- Gives a rubber shaft seal its running surface, and keeps water jets away from it, at each end of a conveyor drum.
- 6,000 a year, two in each drum.
- The shaft stands still: 19.99 mm (20 g6, so 19.980 to 19.993 mm), soft stainless steel. The drum turns round it at about 51 rpm and floats 0.25 mm each way.
- Positions from the drum's end face, inward:
  - labyrinth ring, turning: recess 35 mm across to 2.6 mm deep, then a 25.6 mm bore to 4 mm;
  - double-lip seal for a 25 mm shaft, 4 to 11 mm;
  - ball bearing from 12.5 mm, not to be touched.
- It goes on last, from outside, through the seal.
- Nightly hosing with cleaning agents outside, hot oil inside.

The lip needs a hard, smooth track that doesn't rust. Stainless 420 can be hardened, so the sleeve is turned from it, hardened, and ground in the bore and on the 25 mm track.

A flinger of 33 x 1.5 mm stands in the labyrinth's recess with 1 mm of radial gap. Its back is 0.6 mm from the recess floor, which leaves 0.35 mm when the drum has floated fully. A 0.8 mm radius joins it to the track. This radius comes nearest to the labyrinth: it clears the edge of the 25.6 mm bore by 0.26 mm, and by 0.13 mm when the drum has floated fully.

The bore is drawn at 19.97 mm, 0.02 mm tight on the shaft. Ground to between 19.958 and 19.970 mm, it is 0.010 to 0.035 mm tight on any shaft within its limits, so it needs no other fixing. At 11 mm long, and set 0.5 mm inside the drum's face, the sleeve ends 1 mm short of the bearing.

Its inner end tapers from 25 to 23.5 mm, because it has to slide under the seal's lips without cutting them.

The model, in build123d:

```python
"""Seal sleeve. z runs inward from the flinger's outer face, which lies 0.5 mm inside the drum's end face."""

from collections import namedtuple
from build123d import *

EDGE = 0.3
BEARING_FIT = 0.01
PRESS = 0.02
CHAMFER, LEAD = 0.5, 1
Ring = namedtuple("Ring", "bore d w")
MAIN = Ring(20, 42, 12)
SEAL = Ring(25, 40, 7)
MAIN_JOURNAL = MAIN.bore - BEARING_FIT
SLEEVE_BORE = MAIN_JOURNAL - PRESS
FLINGER_D = 33
FLINGER_T = 1.5
FLINGER_R = 0.8
SLEEVE_L = 11  # pressed on by a tool that stops on the shaft's end, so that it stays 1 clear of the bearing


def half_section(*points):
    """The half section of a round piece, from (diameter, z) corners."""
    Polygon(*[(d / 2, z) for d, z in points], align=None)


def steps(start, *lengths, edge=CHAMFER):
    """Corners of a stepped shaft from start, each step (diameter, where it ends). Edges are chamfered; steps too low for a shoulder are cones."""
    def corner(d, beside, z, way):
        size = min(edge, round((d - beside) / 8, 1))
        return [(d, z)] if d < beside else [(d, z + way * CHAMFER)] if d - beside < 1 else [(d - 2 * size, z), (d, z + way * size)]

    points, sizes = [], [0, *(d for d, _ in lengths), 0]
    for before, (d, end), after in zip(sizes, lengths, sizes[2:]):
        points += corner(d, before, start, 1) + corner(d, after, end, -1)[::-1]
        start = end
    return points


SLEEVE_OUTSIDE = [*steps(0, (FLINGER_D, FLINGER_T), edge=EDGE), (SEAL.bore, FLINGER_T), (SEAL.bore, SLEEVE_L - 1.5 * LEAD), (SEAL.bore - 1.5 * LEAD, SLEEVE_L)]
SLEEVE_INSIDE = [(MAIN.bore + 2 * CHAMFER, 0), (SLEEVE_BORE, CHAMFER), (SLEEVE_BORE, SLEEVE_L - EDGE), (MAIN.bore + 2 * EDGE, SLEEVE_L)]

with BuildPart() as sleeve:
    with BuildSketch(Plane.XZ) as section:
        half_section(*SLEEVE_OUTSIDE, *SLEEVE_INSIDE[::-1])
        fillet(section.vertices().sort_by_distance((SEAL.bore / 2, FLINGER_T))[0], FLINGER_R)
    revolve(axis=Axis.Z)

result = sleeve.part
```
